Design the body of a driven wheel for a brightly coloured classroom robot car. Its tyre is an O-ring of 48.7 mm bore and 5.3 mm cord, to be stretched about 5 %. From the wheel's centre, a key 8.3 mm wide and 3.175 mm thick passes through and drives it. Four tyre clips, 90 degrees apart, hook through cross-shaped holes, 7.64 mm tip to tip with 3.3 mm arms, centred at 17.145 mm; they reach round a rim no thicker than 3.2 mm. Stall torque is 78 N mm, and a drop can put 42 N on one wheel. The kit needs 1,000 a year, at a low price.

The clips limit the rim to 3.2 mm, so the wheel is a flat disc cut by laser from 3.175 mm sheet. Nothing in it has to spring, so it can be acrylic, which is stiff and comes in bright colours.

A diameter of 51.3 mm stretches the O-ring by 51.3/48.7, or 5 %. Four windows leave a rim 6.15 mm deep and four spokes 11.5 mm wide. The clip holes reach 21 mm from the centre, so 4.7 mm of rim remains outside them. Beside each hole the spoke keeps 1.93 mm a side. If one spoke took the whole 42 N, that would be 42/(2 x 1.93 x 3.175) = 3.4 MPa.

The centre slot is 8.34 x 3.3 mm, a close fit on the key. A second slot, 7.64 mm long, crosses it. Each spoke also has a 4.91 mm round hole.

The model, in CadQuery:

```python
"""Wheel disc."""

import cadquery as cq

T = 3.175  # the sheet's thickness
PITCH = 17.145  # wheel's centre to clip hole
STEP = PITCH / 2  # cross to round hole
CROSS_SPAN, CROSS_ARM = 7.64, 3.3
ROUND_HOLE = 4.91
GRIP = 0.04  # a snug face that only locates
DISC_D, WINDOW_R, SPOKE_W = 51.3, 19.5, 11.5
KEY_NECK_W = 8.3  # the key's width in the centre slot

CROSSES = [(0, 0), (PITCH, 0), (0, PITCH), (-PITCH, 0), (0, -PITCH)]

disc = (
    cq.Workplane("XY", origin=(0, 0, -T / 2))  # underside of a flat piece
    .circle(DISC_D / 2)
    .circle(WINDOW_R)
    .extrude(T)
    .union(cq.Workplane("XY").box(2 * WINDOW_R + T, SPOKE_W, T))
    .union(cq.Workplane("XY").box(SPOKE_W, 2 * WINDOW_R + T, T))
    .pushPoints(CROSSES)
    .rect(CROSS_SPAN, CROSS_ARM)
    .cutThruAll()
    .pushPoints(CROSSES)
    .rect(CROSS_ARM, CROSS_SPAN)
    .cutThruAll()
    .polarArray(STEP, 0, 360, 4)
    .circle(ROUND_HOLE / 2)
    .cutThruAll()
    .pushPoints([(0, 0)])
    .rect(KEY_NECK_W + GRIP, CROSS_ARM)
    .cutThruAll()
)

result = disc
```
